In a meter's terminal, a screw presses the supply wire against the far side of its hole. Distances in mm run along the screw from the terminal's front face.

- Thread M5 x 0.8 in a wall 5 thick; behind it lies the wire's hole, 6.5 across.
- It must close that hole to under 1, to hold a 2.5 mm² wire.
- It sits in an insulating well, 7.0 wide at its narrowest.
- A plastic deck lies 15 in front of the terminal, with a 5.9 hole for a 1.0 x 5.5 flat blade. The screw must not come out through it, and must not push the deck off when someone keeps unscrewing.
- Torque 2 N m, repeated at refitting.
- Indoor air.
- Sixteen to a meter: 800,000 a year.

At 800,000 a year this is a cold-headed screw with a rolled thread, in 23MnB4 hardened to class 8.8 and zinc plated. Two newton metres give about 2000 N, or 140 MPa in the M5 thread, so repeated tightening does no harm.

The head is 6.5 mm across: it turns in the 7.0 well but can't pass the 5.9 hole. The slot is 1.3 wide and 1.4 deep for the 1.0 mm blade.

Length is settled from both ends. The 12 mm shank goes through the 5 mm wall and 6.1 mm into the hole, leaving a 0.4 mm gap, with the head still 0.9 mm off the terminal. Shank and head together are 14.5 mm, less than the 15 to the deck. So a screw backed right out leaves its thread and turns freely before it can push on the deck.

The tip has a 1 mm chamfer, which helps the screw start.

The model, in build123d:

```python
"""Clamp screw. Z = 0 is the underside of its head, not the terminal's face; the tip points to -Z."""

from build123d import *

CLAMP_D = 5
SHANK = 12
HEAD = (6.5, 2.5)
SLOT = (1.3, 1.4)
TIP = 1
ON_BASE = (Align.CENTER, Align.CENTER, Align.MIN)
CUT = Mode.SUBTRACT

with BuildPart() as screw:
    Cylinder(HEAD[0] / 2, HEAD[1], align=ON_BASE)
    with Locations((0, 0, -SHANK)):
        Cylinder(CLAMP_D / 2, SHANK, align=ON_BASE)
    chamfer(screw.edges().sort_by(Axis.Z)[0], TIP)
    with Locations((0, 0, HEAD[1])):
        Box(HEAD[0], SLOT[0], 2 * SLOT[1], mode=CUT)

result = screw.part
```
